- Joins a drive shaft to the platform that carries a 0.4 kg photomask through half a turn.
- Datum: turning axis; heights above the deck.
- Bearing: inner ring 25 mm bore, height 35.5 to 43.5 mm, resting on a ring on the shaft. A fixed retainer, 60 mm across, bore 30.1 mm, covers it up to 46.5 mm. Suction of 3.7 l/min must draw air inward there at about 2 m/s.
- Shaft: 12 mm, ending at 47.5 mm, with an M4 end thread; 4 mm key toward +x, out to 7.5 mm. One screw, through a washer 17 mm across and 4 mm thick, must clamp hub, bearing and shaft.
- Torque: 1.2 N·m.
- Platform: underside at 52 mm, register 30 mm wide and 2.5 mm deep, M6 screws on a 63.5 mm square, 4 mm pin at (43, 0).
- A sensor looks up through (0, ±43).
- Sensor flag: below, at 43.5 mm, M3 screws at (±8.5, 43).
- Cover opening: 103 mm.
- 40 a year, clean room.

Any runout here reaches the mask, so the bearing seat, the shaft's bore and the rim are turned in one chucking, and the top is then turned true to them. The material is 6061-T6, hard anodised; the keyway is broached right through the bore.

The hub is 25 mm where it enters the bearing and ends 0.6 mm above the ring below. The screw's force therefore passes through the bearing's inner ring and not past it.

Above the bearing the hub widens to 29.5 mm. That leaves 0.3 mm inside the retainer, a gap of about 28 mm², and 3.7 l/min through it makes 2.2 m/s.

A 64 mm hollow clears the retainer by 0.8 mm above and 2 mm at the side. Outside it the rim is 8.5 mm thick, which gives the platform's M6 screws their thread. At 101 mm across, it clears the cover by 1 mm.

A 2 mm high pilot centres the platform and a pressed pin sets its angle, so it can come off and return to its place.

CAD program (build123d, mm):

```python
"""Turntable."""

from build123d import *

LEAD_IN = 0.5  # chamfer on what goes into a fit
BOLT_D, BOLT_SQUARE = 6, 63.5  # M6 on 2 1/2 inches, for the platform's screws
PIN_PRESS = 0.02
TABLE_D = 101
PLATFORM_Z = 52
SIGHT_R, SIGHT_D = 43, 6.5  # the presence sensor looks up through one hole at each end of the turn
MAIN_ID = 25
MAIN_B = 8
MAIN_Z = 35.5
MAIN_TOP = MAIN_Z + MAIN_B
SHOULDER_D = 29.5
SPIGOT_D = 12
KEY_B = 4
KEY_OUT = 1.8
WELL_D, WELL_Z = 18, 48
HUB_Z, HOLLOW_D, HOLLOW_Z, RIM_Z = MAIN_Z + 0.6, 64, 47.3, MAIN_TOP  # the longest hub ends 0.28 short of the narrowest ring's face
PILOT_D = 30
PILOT_PLAY = 0.04
PILOT_H = 2
PILOT_TOP = PLATFORM_Z + PILOT_H
PIN_D = 4
FLAG_PITCH = 17


def four(x, y):
    return [(-x, -y), (x, -y), (x, y), (-x, y)]


BOLTS = four(BOLT_SQUARE / 2, BOLT_SQUARE / 2)
SIGHTS = [(0, -SIGHT_R), (0, SIGHT_R)]
FLAG_SCREWS = [(s * FLAG_PITCH / 2, SIGHT_R) for s in (-1, 1)]


def turned(*profile):
    """A solid of revolution about z, from (diameter, z) corners."""
    with BuildPart() as solid:
        with BuildSketch(Plane.XZ):
            with BuildLine():
                Polyline(*[(d / 2, z) for d, z in profile], close=True)
            make_face()
        revolve(axis=Axis.Z)
    return solid.part


pilot = PILOT_D - PILOT_PLAY
with BuildPart() as table:
    add(turned((SPIGOT_D, HUB_Z + LEAD_IN), (SPIGOT_D + 2 * LEAD_IN, HUB_Z), (MAIN_ID - 2 * LEAD_IN, HUB_Z), (MAIN_ID, HUB_Z + LEAD_IN),
               (MAIN_ID, MAIN_TOP), (SHOULDER_D, MAIN_TOP), (SHOULDER_D, HOLLOW_Z), (HOLLOW_D, HOLLOW_Z), (HOLLOW_D, RIM_Z),
               (TABLE_D, RIM_Z), (TABLE_D, PLATFORM_Z), (pilot, PLATFORM_Z), (pilot, PILOT_TOP - LEAD_IN), (pilot - 2 * LEAD_IN, PILOT_TOP),
               (WELL_D, PILOT_TOP), (WELL_D, WELL_Z), (SPIGOT_D, WELL_Z)))
    Box(SPIGOT_D / 2 + KEY_OUT, KEY_B, PILOT_TOP, align=(Align.MIN, Align.CENTER, Align.MIN), mode=Mode.SUBTRACT)
    with Locations(*BOLTS):
        Hole(BOLT_D / 2)
    with Locations(*SIGHTS):
        Hole(SIGHT_D / 2)
    with Locations((SIGHT_R, 0)):
        Hole((PIN_D - PIN_PRESS) / 2)
    with Locations(*FLAG_SCREWS):
        Hole(3 / 2)

result = table.part
```
